Inside a hand-held pipette, this carrier moves the ejector sleeve 4 mm. Up from its pushing face on the sleeve, and back from the pipette's axis, it meets the sleeve's 5 mm wide latch (10 to 11.4 mm back, its barb to 12.2, 4.7 mm up), straddles two handle lugs 7.2 mm wide (7.8 to 9.9 and 42.6 to 44.6 mm up), seats a return spring of 3.3 mm bore (64.7 mm up, 11.6 back, 8 to 12 N) that rests on the upper lug, and carries a pinion's 3 mm stubs, 3.6 to 5.5 mm off centre (74 mm up, 13.1 back). Room starts 8.5 mm back and ends at the pusher, 12.8 mm back at 6 mm up, 14.8 at 65 and 16 from 72; a 50 N thumb puts 100 N on the pinion, and 100,000 a year work at 4 to 40 °C.

Two long rails joined by cross bars let the handle's lugs stand inside the carrier while it slides past them. I mould it in acetal, which slides well on the handle and is springy enough for a snap bearing.

The rails are 1.74 mm thick, and their depth grows from 4 mm at the sleeve to 7 mm at the pinion, following the pusher's back. Each bearing takes half of 100 N: 50 / (3 × 1.7) is about 10 MPa. The pinion drops in through a 2.4 mm throat that holds its 3 mm stubs during assembly.

The lowest bar is recessed for the sleeve's latch, which hooks behind its upper edge. A 2 mm bar seats the spring, and a 2.9 mm rod guides it inside. The rod is 15 mm long, which leaves about 1 mm to the upper lug at full travel.

Two small stops sit just below that lug. They hold the carrier against its spring until the pusher and the hook are on.

CAD program (CadQuery, mm):

```python
"""Carrier.

X runs up the pipette, and the pushing face on the sleeve lies at x = 118. The pipette's axis is at y = z = 0, and back is -Z."""

import cadquery as cq

DRAFT = 0.01  # mm a mm
PLAY = 0.1
SEAM_Z = -8.5
WALL = 2.2
UPPER_WALL_X = 160.5
LUG = 3.6  # half width
FOOT_UNDER = -11.4
CARRIER_X = 118
LATCH_X = 122.5
RAIL_IN, RAIL_OUT, RAIL_BOTTOM = 3.8, 5.6, -15.6
GEAR_X = 192
GEAR_Z = -13.1
STUB_R = 1.5
RETURN_Z = -11.6


def block(xs, ys, zs, draft=0.0):
    """A block between limits, which narrows by draft from the first z to the second."""
    (x0, x1), (y0, y1), (z0, z1) = xs, ys, zs
    inset = draft * abs(z1 - z0)
    return (
        cq.Workplane("XY", origin=((x0 + x1) / 2, (y0 + y1) / 2, z0))
        .rect(x1 - x0, y1 - y0)
        .workplane(offset=z1 - z0)
        .rect(x1 - x0 - 2 * inset, y1 - y0 - 2 * inset)
        .loft(ruled=True)
    )


def make_carrier():
    stop, seat, end = UPPER_WALL_X - PLAY, UPPER_WALL_X + WALL + 20, GEAR_X + STUB_R + 1.7
    inside = (-RAIL_IN - 0.06, RAIL_IN + 0.06)

    carrier = block((CARRIER_X, end), (-RAIL_OUT, RAIL_OUT), (SEAM_Z - PLAY, RAIL_BOTTOM), DRAFT)
    underside = (
        cq.Workplane("XZ")
        .polyline([(CARRIER_X - 1, -12.65), (126, -12.65), (183, -14.4), (GEAR_X - 2, RAIL_BOTTOM), (CARRIER_X - 1, -16)])
        .close()
        .extrude(6, both=True)
    )
    carrier = carrier.cut(underside)
    for xs in ((LATCH_X, stop - 1.8), (stop, seat), (seat + 2, end + 1)):
        carrier = carrier.cut(block(xs, inside, (SEAM_Z, RAIL_BOTTOM), DRAFT))
    # two stops behind the handle's lug hold it against its spring, and the pinion in time, until the pusher and the hook are on
    carrier = carrier.cut(block((stop - 3, stop + 1), (1 - LUG, LUG - 1), (SEAM_Z, RAIL_BOTTOM), DRAFT))
    carrier = carrier.cut(block((CARRIER_X - 1, LATCH_X + 1), inside, (SEAM_Z, FOOT_UNDER - PLAY), DRAFT))
    carrier = carrier.union(cq.Workplane("YZ", origin=(seat - 15, 0, RETURN_Z)).circle(1.45).extrude(16))

    # bearings, into which the pinion's stubs snap through a narrower throat
    bearings = cq.Workplane("XZ").center(GEAR_X, GEAR_Z).circle(STUB_R + PLAY).extrude(6, both=True)
    throat = [(STUB_R - 0.3, GEAR_Z + 0.9), (STUB_R - 0.3, GEAR_Z + 1.5), (STUB_R + 0.3, SEAM_Z)]
    throats = (
        cq.Workplane("XZ")
        .polyline([(GEAR_X + u, z) for u, z in throat] + [(GEAR_X - u, z) for u, z in throat[::-1]])
        .close()
        .extrude(6, both=True)
    )
    return carrier.cut(bearings).cut(throats)


result = make_carrier()
```
